- Holds the thin mast of a drone's satellite receiver upright on the lid of its electronics bay.
- Datum: the lid's top face, z = 0.
- Lid: 2 mm aluminium, with a 10.5 mm hole. The space under it is open to a thin M10 x 1 nut, 5 mm high.
- Mast: tube, 8 mm outside and 5 mm bore, with its lower end at z = 8. It is not taken out again.
- The receiver weighs 40 g and sits at z = 91. Allow for a careless knock of 20 N there.
- A 3 mm cable runs down inside the mast into the bay.
- Sun, spray and hosing.
- 300 a year, one on each craft.

A hand will catch the mast sooner or later, so the foot is sized for the knock: 20 N at 91 mm is 1.8 N m. The weakest section is the threaded stud, about 8.8 mm at its root with a 5 mm bore. It has 60 mm³ and sees about 30 MPa, which 6061 carries easily.

The mast is bonded in a socket 8.1 mm wide and 14 mm deep, in a 14 mm column. The tube stands on the step at z = 8, where the bore narrows to 5 mm. The cable therefore runs straight through foot and stud.

A flange, 22 mm across and 3 mm thick, spreads the load on the thin lid. Laid dry, metal on metal, it would not keep hosed water out of the bay: the hole leaves a gap of 0.25 mm round the stud. The flange is therefore bedded all round in neutral-cure silicone, and the nut is tightened while the silicone is wet, so that only a thin film stays under the flange. The M10 x 1 stud is 9 mm long: 2 mm for the lid, 5 mm for the nut and 2 mm over. All of it is turned from bar.

CAD program (build123d, mm):

```python
"""Mast foot."""

from build123d import *

MAST_D = 8
MAST_BORE = 5
MAST_SEAT = 8
MAST_STUD = (10, 1, 9)  # M10 x 1 and its length


def half_section(outside, inside=None):
    """The section of a round piece, from its outside and its bore as (radius, z), both from the top down."""
    with BuildSketch(Plane.XZ) as section:
        Polygon(*outside, *(inside or [(0, outside[0][1]), (0, outside[-1][1])])[::-1], align=None)
    return section.sketch


def turned(outside, inside=None):
    with BuildPart() as piece:
        revolve(half_section(outside, inside), Axis.Z)
    return piece.part


# The flange's underside, z = 0, is bedded on the lid in neutral-cure silicone
MAST_FOOT = ([(6, 22), (7, 21), (7, 3), (11, 3), (11, 0), (MAST_STUD[0] / 2, 0), (MAST_STUD[0] / 2, 0.6 - MAST_STUD[2]), (MAST_STUD[0] / 2 - 0.6, -MAST_STUD[2])],
             [(MAST_D / 2 + 0.05, 22), (MAST_D / 2 + 0.05, MAST_SEAT), (MAST_BORE / 2, MAST_SEAT), (MAST_BORE / 2, -MAST_STUD[2])])

result = turned(*MAST_FOOT)
```
